A submersible's tail fin and stern deck plate hang from a central backbone. This part stands athwartships between them. Sizes are from the centre line (x) and the underside of the skids (z).

- Stands on the deck plate at z = 2000.
- The backbone, 50 mm thick, butts its fore face at x = 0 from z = 2400 to 2540.
- Two ribs, 10 mm thick and 100 mm high, butt the fore face at x = ±850 on the deck plate.
- The fin's foot plate bolts to the aft face with four M12 screws at x = ±87, z = 2670 and 2790.
- Stay inside the fairing: x = 1300 at z = 2000, 1250 at 2280, 1000 at 2520, 600 at 2740, and z = 2845 from x = 150 to the centre.
- Lifted at 2 g, the stern pulls 25 kN from deck plate to backbone. Waves on the fin add 6 kN up or down.
- Sea water; welded frame of 316 stainless. Two a year.

The load runs straight up the middle, from deck plate to backbone, while the fin pulls at four screws just above. So I want a solid post at the centre and only a rim elsewhere.

One 15 mm plate of 316 does it, cut to outline and welded to the frame. The post between the two windows is 260 mm wide: 25 000 / (260 × 15) = 6 MPa. The windows reach no higher than z = 2620, below the fin's screws, so those sit in full plate. Their holes are tapped M12 through the 15 mm, so the fin bolts on from aft with no nuts to reach.

The outer edge follows the fairing in straight cuts, about 15 mm or more inside it. The rim left outside the windows is some 120 mm wide at its narrowest and braces the post sideways. A 100 mm sill along the foot gives a long weld to the deck plate and takes both ribs. Window corners have 50 mm radii.

CAD program (FreeCAD, mm):

```python
"""Aft arch, drawn lying flat: x and y here are the brief's x and z. The fore face is on z = 0, and the plate grows aft from it."""

import FreeCAD as App
import Part
from FreeCAD import Vector

SIDES = (1, -1)  # starboard, port


def grid(x, y):
    return list(dict.fromkeys((a * x, b * y) for a in SIDES for b in SIDES))


SEAM = 2000
PLATE = 15
FOOT_SCREWS = [(x, 2730 + z) for x, z in grid(87, 60)]


def both(points):
    """Points on the starboard side, and their mirror images in the order that closes an outline."""
    return [*points, *((-x, y) for x, y in points[::-1] if x)]


def outline(points, radius=0):
    wire = Part.makePolygon([Vector(x, y, 0) for x, y in [*points, points[0]]])
    solid = Part.Face(wire).extrude(Vector(0, 0, PLATE))
    if radius:
        corners = [e for e in solid.Edges if e.BoundBox.ZLength > PLATE / 2]
        solid = solid.makeFillet(radius, corners)
    return solid


def holes(points, d):
    return [Part.makeCylinder(d / 2, PLATE, Vector(x, y, 0)) for x, y in points]


plate = outline(both([(1250, SEAM), (1200, 2280), (1000, 2500), (600, 2720), (150, 2830)]))
for side in SIDES:
    plate = plate.cut(outline([(side * 130, 2100), (side * 1080, 2100), (side * 900, 2420), (side * 500, 2620), (side * 130, 2580)], 50))
plate = plate.cut(holes(FOOT_SCREWS, 12))

result = plate
Part.show(result)
```
